A laptop rides on a robot's shelf, and two of these parts keep its front edge in place. Distances count from that edge, heights from the shelf.

- The laptop is 20 mm thick and stands on round feet, 14 mm across and 4 high. One foot is 21 mm behind the edge at each part.
- The shelf is 2 mm sheet with a captive M4 nut 19 mm ahead of the edge and a 4.5 mm hole 8 mm behind it.
- A separate jaw lies over the edge, with its pad 8 mm behind it. Its M4 screw comes down 8.5 mm ahead of the edge and needs a lock nut (7 mm across flats, 5 high). The jaw rocks on a round heel of 2 mm radius, 27.5 mm ahead.
- A push on the open screen lifts each jaw's pad with up to 15 N.
- The laptop must come out with one tool.
- 40 a year.

Sliding is best stopped at the foot, and lifting at the edge, so the part has a tongue and a block. It is printed in PA12: a pocket from the side and bores from above would need a mould with slides, for forty a year.

The tongue is 4 mm thick, as high as the feet, and reaches under the laptop. A 15 mm hole in it takes the foot with 0.5 mm of play all round. The block stands 0.5 mm ahead of the edge and is 25 mm high, just above the laptop's top.

One M4 screw, sunk through the block onto a 4 mm floor, holds it to the shelf. A 4 mm pip under the tongue drops into the shelf's second hole and stops it from turning. The jaw's lock nut slides into a side pocket with 4 mm of material above it. Through the jaw's leverage the 15 N become 15 x 35.5 / 19 = 28 N there, which is little for it. A shallow groove in the top guides the jaw's heel.

The model, in CadQuery:

```python
"""Laptop clamp. The laptop's front edge is at y = 0. The laptop stands on the tongue, with its foot in the tongue's hole."""

import cadquery as cq

CLEAR = {2.5: 2.9, 3: 3.4, 4: 4.5, 5: 5.5}  # ISO 273, medium
BUTTON = {3: (5.7, 1.65, 2), 4: (7.6, 2.2, 2.5), 5: (9.5, 2.75, 3)}  # ISO 7380: head, height, key
LOCK_NUT = {3: (5.5, 2.4, 4), 4: (7, 3.2, 5)}  # ISO 10511: across flats, hexagon, height
LAPTOP_FEET = 4
LAPTOP_FOOT_D = 14
LAPTOP_D = 271
LAPTOP_FEET_AT = (120, 55, 250)
CLAMP_W, CLAMP_L, CLAMP_H, CLAMP_TOE, CLAMP_PLAY, CLAMP_BOLT, CLAMP_PIP = 24, 32, 25, 12, 0.5, 19, (4, 1.8)
JAW_BOLT = 8.5
JAW_HEEL = 27.5
JAW_HEEL_R = 2
JAW_NUT_ROOF = 4
PAD_BACK = 8

foot, across = LAPTOP_FEET_AT[2] - LAPTOP_D, LOCK_NUT[4][0] + 0.3
tongue = (
    cq.Workplane(origin=(0, foot - CLAMP_TOE, 0))
    .box(CLAMP_W, CLAMP_L - foot + CLAMP_TOE, LAPTOP_FEET, centered=(True, False, False))
    .edges("|Z")
    .fillet(3)
    .faces(">Z")
    .workplane(origin=(0, foot, 0))
    .hole(LAPTOP_FOOT_D + 2 * CLAMP_PLAY)
)
block = (
    cq.Workplane(origin=(0, CLAMP_PLAY, 0))
    .box(CLAMP_W, CLAMP_L - CLAMP_PLAY, CLAMP_H, centered=(True, False, False))
    .edges("|Z")
    .fillet(3)
)
pip = cq.Workplane(origin=(0, -PAD_BACK, 0)).circle(CLAMP_PIP[0] / 2).extrude(-CLAMP_PIP[1])  # clocks it on the shelf
nut_slot = cq.Workplane(origin=(-0.6 * across, JAW_BOLT, CLAMP_H - JAW_NUT_ROOF)).box(
    CLAMP_W, across, -(-LOCK_NUT[4][2] - CLAMP_PLAY), centered=(False, True, False)
).translate((0, 0, -LOCK_NUT[4][2] - CLAMP_PLAY))  # the jaw's lock nut slides in
heel_slot = cq.Workplane(origin=(0, JAW_HEEL, CLAMP_H)).box(
    CLAMP_W, 2 * JAW_HEEL_R + CLAMP_PLAY, 2 * JAW_HEEL_R
)  # for the jaw's heel

clamp = (
    tongue.union(block)
    .union(pip)
    .faces(">Z")
    .workplane(origin=(0, CLAMP_BOLT, 0))
    .cboreHole(CLEAR[4], BUTTON[4][0] + 2 * CLAMP_PLAY, CLAMP_H - LAPTOP_FEET)
    .faces(">Z")
    .workplane(origin=(0, JAW_BOLT, 0))
    .hole(CLEAR[4])
    .cut(nut_slot)
    .cut(heel_slot)
)

result = clamp
```
